Design the gripper jaw that carries a sprung sensing pad. Datum: jaw shut; x outwards from the middle, z up from the pivot.

- Pivot: bush 5.5 × 10 mm at x = 5, in a 12.2 mm slot. Swing 18° open, 3° past shut; stops on a roof at z = −5.2, ending at x = 11.4.
- Piston: axis z = −17, face x = 9.5 open, 15.3 shut; 251 N.
- Opposite jaw: meets this one at x = 0 near the pivot.
- Return spring: 8.8 mm across, level at z = 8.2 when open, ending 11.2 mm from the middle; bows when shut.
- Pad: back at x = 1.9, moves 0.7 mm; rib 6 × 22.6 mm, centred z = 29.9; springs seat at x = 10.3; 2 mm pins at x = 6.3, z = 21 and 38.8; the sensor's target, an M4 steel screw at z = 29.9, ends at x = 12.2 with the pad out.
- Sensor: inductive, 28 × 8 × 5.5 mm, face x = 13.6, z = 7.9 to 35.9; M3 screw z = 15.9; 3.2 mm lead downwards.

Grip 160 N at z = 28.7; sideways knock 150 N at the tip. Make 1,000 yearly.

Pad, sensor and spring all need pockets in one light swinging part, so I mill it from 7075 bar and hard anodise it for the rubbing nose.

The jaw is 12 mm thick, with the bush centred in the plane of the load. Its tail ends in an R4 nose, which gives a 20 mm lever open and 16.4 mm shut. Flats on the hub meet the roof at both ends of the swing, and an anvil at z = 8 to 11 meets the other jaw.

The pad's pocket gives its rib 0.15 mm at each side and 0.3 mm at each end, and stops at x = 10.3 for the springs. A 6 mm window goes on to the sensor. Around it, a well 2 mm deep keeps metal away from the sensing face. The sensor lies in an 8.3 mm channel, and below it a rounded 5 mm gutter gives the lead room to bend.

The return spring's pocket widens upwards, so the spring can bow as the jaw closes.

The part in CadQuery (millimetres):

```python
"""Sensor jaw."""

from math import cos, radians, sin, sqrt, tan
import cadquery as cq

screw_d = 3
screw_drill = 2.5
lead_in = 0.3  # on the bush's seat, the hub and the pad's pocket
overcut = 0.01  # keeps the gutter's rounding just under half its width
pivot_x = 5
roof_drop = 5.2
piston_len = 9.5
swing = 18
overtravel = 3  # a jaw may follow an off-centre sprue this far past the middle
jaw_t = 12
jaw_len = 42.4
heel_x, root_top = 1.15, 12.2
anvil_from, anvil_top = 8, 11  # an anvil on each heel reaches to the middle; the two meet when the jaws shut empty
tail_r, tail_x, tail_z = 46, 19.5, -7.6  # the back's arc, and its outermost point
tail_drop, tail_slant, tail_end_r = 21.2, 20, 0.5  # its end, when open
nose_r, nose_drop, nose_relief = 4, 20, 4  # where the piston pushes: on its axis while a sprue is gripped
knee_z, knee_r = -7.5, 10  # above the piston the tail thickens
throat_x, throat_drop, throat_r = 12, 3, 2.5  # clears the roof's end when open
hub_gap = 0.2  # between the middle and the hub when open
seat_from, seat_to = 6.5, 8  # lies on the roof when open
toe_from, toe_to = 1.8, 3  # lands on the roof at the end of the overtravel
bush_d = 5.5
bush_len = 10
bush_shoulder = 4.9
spring_rise, spring_pocket, spring_lead_in = 8.2, 9.3, 0.4  # the opening spring's pockets, in line when open
sensor_seat = 11.2
flare_x, flare_d = 10.3, 9.2  # from here each pocket widens upward by half the swing, for the spring's bow
face_x, notch_z, notch_chamfer = 3.3, 17.1, 1
brow_x, ear_x, ear_top, ear_bottom, ear_r = 11, 19.7, 35.9, 33.3, 1
waist_z, waist_r = 28.7, 2.2
channel_w, channel_x, channel_from = 8.3, 13.6, 2.7
gutter_d, gutter_end = 5, -2  # room for the lead
gutter_x = 18.9  # its axis: the gutter is little more than half round
well_d, well_from, well_to, well_depth = 7, 26, 36.7, 2  # keeps metal away from the sensing face
window_d = 6  # in front of that face, through to the pad's pocket
cross_pin_d = 2
cross_pin_x = 6.3
cross_pin_dz = 17.8
rib_z = 29.9
sensor_screw_z = 15.9
sensor_tap = 5.2
sensor_drill = 6
pad_back = 1.9
rib_w, rib_len, rib_top, rib_r, rib_play = 6, 22.6, 8.6, 1.5, 0.3
pad_gap = face_x - pad_back
pocket_x = rib_top + pad_gap + rib_play
cross_pin_heights = (rib_z - cross_pin_dz / 2, rib_z + cross_pin_dz / 2)
back_x = tail_x - tail_r + sqrt(tail_r**2 - (root_top - tail_z) ** 2)


def turned(x, z, angle=swing):
    a = radians(angle)
    return cq.Vector(x * cos(a) - z * sin(a), x * sin(a) + z * cos(a))


def in_jaw(x, z, angle=swing):
    """A point of the body, from the middle between the two jaws' pivots, in the frame of a jaw that stands open by this angle."""
    return cq.Vector(pivot_x, 0) + turned(x - pivot_x, z, angle)


def crossing(p, p_dir, q, q_dir):
    """Where the line through p meets the line through q."""
    return p + p_dir * ((q - p).cross(q_dir).z / p_dir.cross(q_dir).z)


nose = in_jaw(piston_len + nose_r, -nose_drop)
hub_front = (in_jaw(toe_from, -roof_drop, -overtravel), in_jaw(hub_gap, 0))  # the edge that leads the way into the slot


def round_corners(body, corners):
    """Rounds the edge across the jaw at each corner (x, z, radius)."""
    for x, z, radius in corners:
        body = body.edges("|Y").edges(cq.selectors.NearestToPointSelector((x, 0, z))).fillet(radius)
    return body


def jaw_root():
    flank, flank_dir = nose + turned(-nose_r, 0, -nose_relief), turned(0, 1, -nose_relief)
    chin, chin_dir = nose + turned(-nose_r, 0, 2 * swing), turned(0, -1, 2 * swing)
    throat = in_jaw(throat_x, -throat_drop)
    knee = crossing(flank, flank_dir, cq.Vector(0, knee_z), cq.Vector(1, 0))
    tip = crossing(flank, flank_dir, chin, chin_dir)
    root = (
        cq.Workplane("XZ")
        .polyline([
            (heel_x, root_top), (0, anvil_top), (0, anvil_from), *hub_front[::-1],
            in_jaw(toe_to, -roof_drop, -overtravel), in_jaw(seat_from, -roof_drop), in_jaw(seat_to, -roof_drop),
            throat, knee, tip, tip + chin_dir * tail_x, (2 * tail_x, root_top),
        ])
        .close()
        .extrude(jaw_t / 2, both=True)
    )
    root = round_corners(root, [(throat.x, throat.y, throat_r), (knee.x, knee.y, knee_r), (tip.x, tip.y, nose_r)])
    back = cq.Workplane("XZ", origin=(tail_x - tail_r, 0, tail_z)).circle(tail_r).extrude(jaw_t, both=True)

    end = in_jaw(piston_len, -tail_drop)
    along, up = turned(1, 0, swing + tail_slant), turned(0, 1, swing + tail_slant)
    below = (
        cq.Workplane(cq.Plane((end.x, 0, end.y), (along.x, 0, along.y), (0, -1, 0)))
        .center(0, -tail_x / 2)
        .rect(tail_x, tail_x)
        .extrude(jaw_t, both=True)
    )
    return (
        root.intersect(back)
        .cut(below)
        .edges("|Y")
        .edges(cq.selectors.DirectionMinMaxSelector(cq.Vector(up.x, 0, up.y), False))
        .fillet(tail_end_r)
    )


def sensor_jaw_body():
    upper = (
        cq.Workplane("XZ")
        .polyline([
            (heel_x, root_top), (back_x, root_top), (back_x, waist_z), (ear_x, ear_bottom), (ear_x, ear_top),
            (brow_x, jaw_len), (face_x, jaw_len), (face_x, notch_z), (heel_x + notch_chamfer, notch_z),
            (heel_x, notch_z - notch_chamfer),
        ])
        .close()
        .extrude(jaw_t / 2, both=True)
    )
    upper = round_corners(upper, [(back_x, waist_z, waist_r), (ear_x, ear_bottom, ear_r), (ear_x, ear_top, ear_r),
                                  (brow_x, jaw_len, ear_r)])
    return jaw_root().union(upper)


def pocket_plane(x, angle=swing):
    """Looks out of the spring's pocket from this place on its axis, and leans by the angle."""
    place, way = in_jaw(x, spring_rise), turned(-1, 0, angle)
    return cq.Plane((place.x, 0, place.y), (0, 1, 0), (way.x, 0, way.y))


mouth_x = pivot_x - (pivot_x - spring_rise * sin(radians(swing))) / cos(radians(swing))  # where the pocket's axis leaves the heel


def jaw_blank(body, spring_seat):
    """A jaw of that body with its bush seat and spring pocket."""
    side = cq.Workplane("XZ", origin=(0, -jaw_t / 2, 0))
    jaw = (
        body.copyWorkplane(side)
        .pushPoints([(pivot_x, 0)])
        .cskHole(bush_d, bush_d + 2 * lead_in, 90, depth=(jaw_t + bush_len) / 2)
        .copyWorkplane(side)
        .pushPoints([(pivot_x, 0)])
        .hole(bush_shoulder)
    )
    toe, front = hub_front
    jaw = jaw.cut(
        cq.Workplane(cq.Plane((toe.x, 0, toe.y), (0, 1, 0), (front.x - toe.x, 0, front.y - toe.y)))
        .pushPoints([(-jaw_t / 2, 0), (jaw_t / 2, 0)])
        .polygon(4, 2 * lead_in)
        .extrude(jaw_t, both=True)
    )
    for floor, size in ((pocket_plane(spring_seat), spring_pocket), (pocket_plane(flare_x, swing / 2), flare_d)):
        jaw = jaw.cut(cq.Workplane(floor).circle(size / 2).extrude(tail_x))
    apex = pocket_plane(mouth_x + spring_lead_in + spring_pocket / 2)
    return jaw.cut(cq.Workplane(obj=cq.Solid.makeCone(0, spring_pocket, spring_pocket, apex.origin, apex.zDir)))


jaw = jaw_blank(sensor_jaw_body(), sensor_seat)

# Pocket for the pad's rib, and the window for its target
rib_plane = cq.Workplane("YZ", origin=(0, 0, rib_z))
jaw = jaw.cut(
    rib_plane.rect(rib_w + rib_play, rib_len + 2 * rib_play).extrude(pocket_x).edges("|X").fillet(rib_r)
)
jaw = jaw.edges(
    cq.selectors.BoxSelector(
        (face_x - lead_in, -rib_w, rib_z - rib_len / 2 - 2 * rib_play),
        (face_x + lead_in, rib_w, rib_z + rib_len / 2 + 2 * rib_play),
        boundingbox=True,
    )
).chamfer(lead_in)
jaw = jaw.cut(cq.Workplane("YZ", origin=(0, 0, rib_z)).circle(window_d / 2).extrude(channel_x))
jaw = (
    jaw.copyWorkplane(cq.Workplane("XZ", origin=(0, -jaw_t / 2, 0)))
    .pushPoints([(cross_pin_x, z) for z in cross_pin_heights])
    .hole(cross_pin_d)
)

# Sensor channel, with the well under the sensing face and the gutter for the lead
channel = (
    cq.Workplane("YZ", origin=(channel_x, 0, channel_from + jaw_len / 2))
    .slot2D(jaw_len, channel_w, 90)
    .extrude(jaw_t)
)
well = (
    cq.Workplane("YZ", origin=(channel_x, 0, (well_from + well_to) / 2))
    .slot2D(well_to - well_from, well_d, 90)
    .extrude(-well_depth)
)
gutter_len = channel_from + channel_w / 2 - gutter_end
gutter = (
    cq.Workplane("YZ", origin=(gutter_x - gutter_d / 2, 0, gutter_end + gutter_len / 2))
    .slot2D(gutter_len + gutter_d, gutter_d, 90)
    .extrude(2 * gutter_d)
    .faces("<X")
    .edges()
    .fillet(gutter_d / 2 - overcut)
)
# A blind M3 hole, with the drill's point
sensor_screw = (
    cq.Workplane("XZ", origin=(channel_x, 0, sensor_screw_z))
    .polyline([
        (0, 0), (0, screw_d / 2), (-sensor_tap, screw_d / 2), (-sensor_tap, screw_drill / 2),
        (-sensor_drill, screw_drill / 2), (-sensor_drill - screw_drill / 2 / tan(radians(140 / 2)), 0),
    ])
    .close()
    .revolve(360, (0, 0), (1, 0))
)
jaw = jaw.cut(channel).cut(well).cut(gutter).cut(sensor_screw)

result = jaw
```
